- One of two short pivots on which a drone's folding arm turns. Cables run between the two, so neither may cross the middle.
- Distances are from the joint's middle, along the pin axis.
- Arm: bronze bush, 14.08 mm bore, from 23.2 to 33.2.
- Frame side: aluminium cheek with a 14.00 mm bore, from 33.5 to 42.5, where the pin must stay fixed.
- Outside the cheek there is room for a 3 mm washer (8.4 × 17) and an M8 locknut 9.2 mm high.
- The pin goes in from the inside. Keep 38 mm clear between the two pins.
- About 6 kN sideways at peak thrust; turned by hand a few times a day.
- Wet pesticide and washing. 24,000 a year.

The pin is a cantilever: fixed in the cheek, loaded in the bush. From bush centre to cheek is 5.3 mm, so 6 kN gives 31.8 N m. On a 14 mm shank that is 118 MPa in bending, which stainless 304 carries while resisting the spray.

A head, a shank and a smaller thread are what cold heading and thread rolling make, and 24,000 a year pays for the tools. The shank is then ground to 14.024 mm: a press fit in the cheek, and a running fit in the bush.

The shank is 19.6 mm long. Its end lies flush with the cheek's outer face, so the washer rests on both, and the nut keeps the pin from working inward. The head then sits 0.3 mm clear of the arm's ear. It is 19 mm across but only 2.5 mm thick, which leaves 40.8 mm between the two heads. The 13.5 mm threaded end reaches 1.3 mm past the nut.

CAD program (build123d, mm):

```python
"""Hinge pin. Pressed through the frame side's cheek from inside; the arm's bush turns on it.
z = 0 is the underside of the head, 22.9 mm from the joint's middle; z points outward."""

from build123d import *

LEAD_IN = 0.5
CHEEK_SEAT = 42.5
EAR_IN = 23.2
PIN_D = 14
PIN_HEAD = 19
PIN_THREAD = 13.5


def outline(points, plane=Plane.XY):
    """A sketch of one polygon that faces along its plane's normal."""
    turning = sum(a[0] * b[1] - a[1] * b[0] for a, b in zip(points, [*points[1:], points[0]]))
    with BuildSketch(plane) as sketch:
        Polygon(*(points if turning > 0 else points[::-1]), align=None)
    return sketch.sketch


def turned(points, at=(0, 0), mode=Mode.ADD):
    """Revolves (r, z) points about an upright axis."""
    revolve(outline(points, Plane((*at, 0), (1, 0, 0), (0, -1, 0))), Axis((*at, 0), (0, 0, 1)), mode=mode)


PIN_NECK = 3.6
PIN_L, PIN_FIT, PIN_HEAD_H = CHEEK_SEAT - EAR_IN + 0.3, PIN_D + 0.024, 2.5

r = PIN_FIT / 2
with BuildPart() as pin:
    turned([(0, -PIN_HEAD_H), (PIN_HEAD / 2 - 0.5, -PIN_HEAD_H), (PIN_HEAD / 2, 0.5 - PIN_HEAD_H), (PIN_HEAD / 2, 0), (r, 0), (r, PIN_L - LEAD_IN),
            (r - LEAD_IN, PIN_L), (PIN_NECK, PIN_L), (PIN_NECK, PIN_L + 1), (4, PIN_L + 1.4), (4, PIN_L + PIN_THREAD - 0.8), (3.2, PIN_L + PIN_THREAD), (0, PIN_L + PIN_THREAD)])

result = pin.part
```
